Inside a robot's wrist, one drive shaft must run through another. This is the outer one, and it joins a spur wheel to a bevel gear.

From its rear end, the neighbours are:
- Ball bearing, 30 mm bore, at 0 to 7 mm.
- Spur wheel, 34 mm bore, with a 5 × 5 × 12 mm key, at 13 to 27 mm.
- Two lip seals for 38 mm, at 158 to 165 and 437.5 to 444.5 mm. The shaft is pushed through them rear end first.
- Ball bearing, 35 mm bore, at 445 to 459 mm.
- Bevel gear, 32 mm bore, with a 5 × 5 × 12 mm key, from 459.5 mm, behind a 0.5 mm shim. The shaft must end by 477 mm.
- Inner shaft, 20 mm in diameter, turning separately. Its seal, 26 mm outside and 4 mm wide, sits in the rear end.

Peak torque is 102 N·m at about 1200 rpm. The seals part separate oil rooms. Yearly quantity: 400.

Both seals, the wheel and the bearings set the outside, which steps down from a 38 mm middle toward each end. Every piece then slides on from its own side, and the gears and the front bearing stop at shoulders. The front bearing's shoulder needs help, though: the usual 0.5 mm chamfer would leave it flat only to 37 mm. The rounding of the bearing's ring takes 1 to 1.5 mm, so it ends between 37 and 38 mm, and even a sharp 38 mm shoulder could miss the ring's flat face. The 38 mm land therefore ends 0.5 mm short of the bearing, at 444.5 mm, and a shim ring of 35 × 45 × 0.5 mm goes between them, for the ring to stop against. No seal passes the land's front edge, so it is broken by only 0.1 mm and bears the thin shim out to 37.8 mm. The shim turns at the open side of the front seal, clear of its rim. A 20° ramp at the rear shoulder opens the seal lips for the last millimetre as the shaft goes through. It starts at 36.5 mm, though, and a 38 mm seal needs a start at 35 mm or less. A longer ramp would eat up the wheel's shoulder, so a mounting sleeve, 37 mm outside and tapered to below 35 mm at its rear, sits on the wheel seat until both seals are past.

The bore is 22 mm, which leaves 1 mm round the inner shaft. It widens to 26 mm for 4 mm at the rear, for the seal.

Torque is no problem for the full section. At the 32 mm bevel seat, 102 N·m gives 20 MPa. The thin places are the 2 mm of wall left under the keyway there and round the seal recess, so the steel is tempered 42CrMo4. The gear seats are 0.03 mm over size for a press fit, which relieves the keys.

The piece is turned from bar and drilled through. The 38 mm land is induction-hardened where the lips run, and ground together with the bearing seats. Total length is 476 mm.

The model, in CadQuery:

```python
"""The outer shaft, along z. Its rear end, from which the brief measures, lies at z = -521, and its bevel gear's end at z = -45."""

import math
import cadquery as cq

LEAD = 0.5  # lead-in chamfer
LIP_RAMP = (2, 20)  # length, angle; for the last millimetre: a mounting sleeve on the wheel seat leads the seal lips up to it
TIGHT = 0.03
SNUG = 0.01


def rise(lead):
    length, angle = lead
    return length * math.tan(math.radians(angle))


SUPPORT_BEARING = (30, 42, 7)  # 61806
TUBE_BEARING, NECK_SEAL = (35, 62, 14), (38, 52, 7)  # 6007
BEVEL_BACK = 62
MITRE_BACK = 32
NECK_WEB = -BEVEL_BACK - TUBE_BEARING[2]
KEY_5 = (5, 5, 12, 3)  # DIN 6885 A: width, height, length, depth in the shaft


def key_body(key, d, middle):
    width, height, length, in_shaft = key
    return (
        cq.Workplane("YZ", origin=(d / 2 - in_shaft, 0, middle))
        .slot2D(length, width, 90)
        .extrude(height)
    )


WHEEL_WIDTH = 14
A5_WHEEL_X = -508
PLATE_FRONT = -514
SMALL_BEARING = (17, 40, 12)
A6_SHAFT_SEAL = (20, 26, 4)
TUBE_D = NECK_SEAL[0]
LAND_END, BROKEN_EDGE = NECK_WEB - 0.5, 0.1  # a shim ring of 0.5 mm lies between the land and the front bearing, and needs the land's whole face
WHEEL_SEAT = 34
BEVEL_BORE = 32
BORE_D = 22
MITRE_SEAT = MITRE_BACK + SMALL_BEARING[2]
TUBE_START, TUBE_END, WHEEL_SHOULDER = PLATE_FRONT - SUPPORT_BEARING[2], -MITRE_SEAT - 1, A5_WHEEL_X + WHEEL_WIDTH

support_r = (SUPPORT_BEARING[0] + SNUG) / 2
wheel_r = (WHEEL_SEAT + TIGHT) / 2
tube_r = TUBE_D / 2
bearing_r = TUBE_BEARING[0] / 2
bevel_r = (BEVEL_BORE + TIGHT) / 2
seal_r = A6_SHAFT_SEAL[1] / 2
bore_r = BORE_D / 2
support_end = PLATE_FRONT + 2
seal_end = TUBE_START + A6_SHAFT_SEAL[2]

# (radius, z) along the outside
outside = [
    (support_r - LEAD, TUBE_START),
    (support_r, TUBE_START + LEAD),
    (support_r, support_end),
    (wheel_r - LEAD, support_end),
    (wheel_r, support_end + LEAD),
    (wheel_r, WHEEL_SHOULDER),
    (tube_r - rise(LIP_RAMP), WHEEL_SHOULDER),
    (tube_r, WHEEL_SHOULDER + LIP_RAMP[0]),
    (tube_r, LAND_END - BROKEN_EDGE),
    (tube_r - BROKEN_EDGE, LAND_END),
    (bearing_r, LAND_END),
    (bearing_r, -BEVEL_BACK - LEAD),
    (bearing_r - LEAD, -BEVEL_BACK),
    (bevel_r, -BEVEL_BACK),
    (bevel_r, TUBE_END - LEAD),
    (bevel_r - LEAD, TUBE_END),
]
# and back along the bore
bore = [
    (bore_r + LEAD, TUBE_END),
    (bore_r, TUBE_END - LEAD),
    (bore_r, seal_end + LEAD),
    (bore_r + LEAD, seal_end),
    (seal_r, seal_end),
    (seal_r, TUBE_START + LEAD),
    (seal_r + LEAD, TUBE_START),
]

result = (
    cq.Workplane("XZ")
    .polyline(outside + bore)
    .close()
    .revolve(360, (0, 0), (0, 1))
    .cut(key_body(KEY_5, WHEEL_SEAT, A5_WHEEL_X + 7))
    .cut(key_body(KEY_5, BEVEL_BORE, -BEVEL_BACK + 8))
)
```
